A robot's cables rise through the middle of its greased base gearing, and this tube keeps grease and cables apart. Measured up from the underside of the base's deck, it passes a 60 mm bore in the deck, then a 64 mm bore in a sleeve that spins at about 1,000 rpm, and runs through a 60 mm lip seal that lies 114 to 122 mm up and swings 167° each way at 170°/s. The deck has four M5 threads on an 88 mm circle underneath, and round its bore a recess, 65.4 mm wide and 1.5 deep, with an O-ring of 2 mm cord. Inside goes a plastic liner, 55.7 mm across, whose collar below is 79 mm wide and 5 mm thick and must lie flush under the screws' washers. The tube goes in from below; 1,500 are needed a year.

Between the liner and the spinning sleeve there is room for only a thin wall. At 60 mm outside and 56 inside the wall is 2 mm, and 2 mm is left to the sleeve. A seal lip runs on the outside, so the tube is steel, C45, turned from hollow bar with pilot and seal track in one chucking, so that they run true to each other.

The tube stands 130 mm above its flange. Its last 6 mm taper to 57.2 mm, which leads it into the lip without cutting it, and the full diameter still reaches 2 mm past the seal. The lip rubs at only 2.97 rad/s x 30 mm = 0.09 m/s.

An 8 mm flange, 102 mm across, screws to the deck. Its flat top squeezes the O-ring there by 0.5 mm, which stops the grease that creeps down past the pilot. A recess in it, 79.6 mm wide and 5 deep, takes the liner's collar flush, so the same four screws and their washers hold both. Blackening protects the steel.

The model, in build123d:

```python
"""J1 cable tube."""

import math
from collections import namedtuple
from build123d import *

STOCK = 3  # left on cast faces for machining
PLAY = 0.04  # taken off every pilot
LEAD_IN = 0.6
DRILL_POINT = 140
PITCH = {3: 0.5, 4: 0.7, 5: 0.8, 6: 1, 8: 1.25, 10: 1.5, 12: 1.75, 16: 2}
CLEAR = {3: 3.4, 4: 4.5, 5: 5.5, 6: 6.6, 8: 9, 10: 11, 12: 13.5, 16: 18}
WAYS = {"+X": (1, 0, 0), "-X": (-1, 0, 0), "+Y": (0, 1, 0), "-Y": (0, -1, 0), "+Z": (0, 0, 1), "-Z": (0, 0, -1)}


def on(way, x=0, y=0, z=0, turn=0):
    """A frame on a face that looks that way; its z points out of the metal."""
    return Plane((x, y, z), x_dir=WAYS["+Y" if way[1] == "X" else "+X"], z_dir=WAYS[way]).location * Rot(0, 0, turn)


def polar(r, angle, x=0, y=0):
    return x + r * math.cos(math.radians(angle)), y + r * math.sin(math.radians(angle))


def ring(at, circle, count, start=0, skip=()):
    return [at * Pos(*polar(circle / 2, start + 360 * k / count)) for k in range(count) if k not in skip]


def arcs_of(circles):
    """Each circle with the angle at which the band meets it and the angle through which it lies on it."""
    normals = [math.degrees(math.atan2(b[1] - a[1], b[0] - a[0]) - math.acos((a[2] - b[2]) / math.dist(a[:2], b[:2])))
               for a, b in zip(circles, circles[1:] + circles[:1])]
    return [(x, y, r, normals[k - 1], (normals[k] - normals[k - 1]) % (360 if r >= 0 else -360)) for k, (x, y, r) in enumerate(circles)]


def outline(circles):
    arcs = [[polar(r, start + sweep * t, x, y) for t in (0, 0.5, 1)] for x, y, r, start, sweep in arcs_of(circles)]
    with BuildSketch() as sketch:
        with BuildLine():
            for arc, following in zip(arcs, arcs[1:] + arcs[:1]):
                if arc[0] != arc[2]:
                    ThreePointArc(*arc)
                Line(arc[2], following[0])
        make_face()
    return sketch.sketch.face()


def corners(*points):
    """The circles of a polygon with rounded corners (x, y, radius)."""
    if sum(a[0] * b[1] - a[1] * b[0] for a, b in zip(points, points[1:] + points[:1])) < 0:
        points = points[::-1]
    circles = []
    for before, (x, y, *r), after in zip(points[-1:] + points[:-1], points, points[1:] + points[:1]):
        a, b = (Vector(x, y) - Vector(*before[:2])).normalized(), (Vector(*after[:2]) - Vector(x, y)).normalized()
        radius = math.copysign(r[0], a.cross(b).Z) if r else 0
        centre = Vector(x, y) + Vector(-a.Y - b.Y, a.X + b.X) * (radius / (1 + a.dot(b)))
        circles.append((centre.X, centre.Y, radius))
    return circles


def oblong(x0, x1, y0, y1, r=0):
    return [(x0 + r, y0 + r, r), (x1 - r, y0 + r, r), (x1 - r, y1 - r, r), (x0 + r, y1 - r, r)]


def centred(w, h, r=0, x=0, y=0):
    return oblong(x - w / 2, x + w / 2, y - h / 2, y + h / 2, r)


def inset(circles, by):
    return [(x, y, r - by) for x, y, r in circles]


def slab(circles, z0, z1, draft=0, top=0, bottom=0):
    """An outline extruded from z0 to z1, with draft and with edge radii at its top and bottom."""
    with BuildPart() as body:
        if draft:
            loft([Pos(0, 0, z0) * outline(circles), Pos(0, 0, z1) * outline(inset(circles, (z1 - z0) * math.tan(math.radians(draft))))], ruled=True)
        else:
            extrude(Pos(0, 0, z0) * outline(circles), amount=z1 - z0, dir=(0, 0, 1))
        for radius, end in ((top, -1), (bottom, 0)):
            if radius:
                fillet(body.faces().sort_by(Axis.Z)[end].edges(), radius)
    return body.part


def turned(*profile):
    """A half section (radius, z, corner radius) revolved about z."""
    with BuildPart() as body:
        revolve(Plane.XZ * outline(corners(*profile)), axis=Axis.Z)
    return body.part


Facing = namedtuple("Facing", "name at w h stock", defaults=[STOCK])  # at: the middle of the finished face
Pocket = namedtuple("Pocket", "name at circles depth")  # at and places: the mouth
LeadIn = namedtuple("LeadIn", "name places d depth")  # at the mouth of a seat that is reamed, or finished from its far side
Drilled = namedtuple("Drilled", "name places d depth ream", defaults=[False])
Tapped = namedtuple("Tapped", "name places d depth pitch", defaults=[None])


def tap_drill(hole):
    """Pitch, drill size and drilled depth of a tapped hole."""
    pitch = hole.pitch or PITCH[hole.d]
    return pitch, round(hole.d - pitch + 0.01, 1), hole.depth + 2.5 * pitch


def plain_drill(hole):
    """Drill size and drilled depth of a plain or reamed hole."""
    return hole.d - hole.ream * (0.25 if hole.d > 13 else 0.2), hole.depth + hole.ream


def drill_tip(d):
    return d / 2 / math.tan(math.radians(DRILL_POINT / 2))


def machine(features):
    """Cuts the features from the part that is being built."""
    for cut in features:
        if isinstance(cut, Facing):
            tools = [cut.at * slab(centred(cut.w, cut.h), 0, cut.stock + 1)]
        elif isinstance(cut, Pocket):
            tools = [cut.at * slab(cut.circles, -cut.depth, 0.5)]
        else:
            r = cut.d / 2
            if isinstance(cut, Tapped):
                _, core, deep = tap_drill(cut)
                side = [(0, -deep - drill_tip(core)), (core / 2, -deep), (core / 2, -cut.depth), (r, -cut.depth), (r, 0.5)]
            elif isinstance(cut, Drilled):
                core, deep = plain_drill(cut)
                side = [(0, -deep - drill_tip(core)), (core / 2, -deep), *([(core / 2, -cut.depth), (r, -cut.depth)] if cut.ream else []), (r, 0.5)]
            elif isinstance(cut, LeadIn):
                side = [(0, -LEAD_IN - 1), (r - 1, -LEAD_IN - 1), (r + LEAD_IN + 0.5, 0.5)]
            else:
                side = [(0, -cut.depth), (r, -cut.depth), *([(r, -LEAD_IN), (r + LEAD_IN + 0.5, 0.5)] if cut.fit else [(r, 0.5)])]
            tool = turned(*side, (0, 0.5))
            tools = [at * tool for at in cut.places]
        add(tools, mode=Mode.SUBTRACT, clean=False)


DECK_UNDER = 64
TUBE_D, TUBE_BORE = 60, 56
TUBE_SCREWS = ring(on("-Z", z=DECK_UNDER), 88, 4, 45)


def tip_radius(gear):
    return gear.module * (gear.teeth / 2 + 1 + gear.shift)


def cut_teeth(gear):
    """Cuts involute gaps, 20 degrees, from the blank that is being built; a tooth stands on +x."""
    pressure = math.radians(20)
    pitch, tip = gear.module * gear.teeth / 2, tip_radius(gear)
    base, root = pitch * math.cos(pressure), tip - 2.25 * gear.module
    involute = lambda a: math.tan(a) - a
    half = (gear.module * (math.pi / 2 - 2 * gear.shift * math.tan(pressure)) + gear.backlash) / (2 * pitch) - involute(pressure)
    start = max(base, root)
    flank = [polar(r, math.degrees(half + involute(math.acos(base / r)))) for r in (start, (start + tip) / 2, tip + 0.1)]
    foot = polar(root, math.degrees(math.atan2(flank[0][1], flank[0][0])))
    with BuildSketch(Plane.XY.offset(gear.z0)) as gap:
        with BuildLine():
            for side in (1, -1):
                ThreePointArc(*[(x, side * y) for x, y in flank])
                if base > root:
                    Line((foot[0], side * foot[1]), (flank[0][0], side * flank[0][1]))
            Line(foot, (foot[0], -foot[1]))
            Polyline(flank[2], (tip + gear.module, 0), (flank[2][0], -flank[2][1]))
        make_face()
    cutter = extrude(gap.sketch, amount=gear.z1 - gear.z0, dir=(0, 0, 1), mode=Mode.PRIVATE)
    add([Rot(0, 0, (k + 0.5) * 360 / gear.teeth) * cutter for k in range(gear.teeth)], mode=Mode.SUBTRACT)


TUBE_FLANGE = 8
TUBE_L = 130
J1_LINER_COLLAR = (79, -3)
CABLE_TUBE = [(TUBE_BORE / 2, J1_LINER_COLLAR[1], 2.5), (J1_LINER_COLLAR[0] / 2 + 0.3, J1_LINER_COLLAR[1]), (J1_LINER_COLLAR[0] / 2 + 0.3, -TUBE_FLANGE),
              (51, -TUBE_FLANGE), (51, 0), ((TUBE_D - PLAY) / 2, 0), ((TUBE_D - PLAY) / 2, TUBE_L - 6), (28.6, TUBE_L),
              (TUBE_BORE / 2, TUBE_L, 0.5)]  # the taper leads into the lip seal
CABLE_TUBE_CUTS = [Drilled("screw holes", [Pos(0, 0, -DECK_UNDER - TUBE_FLANGE) * at for at in TUBE_SCREWS], CLEAR[5], TUBE_FLANGE + 1)]
section = CABLE_TUBE
cuts = CABLE_TUBE_CUTS
gear = None

with BuildPart() as piece:
    revolve(Plane.XZ * outline(corners(*section)), axis=Axis.Z)
    machine(cuts)
    if gear:
        cut_teeth(gear)

result = piece.part
```
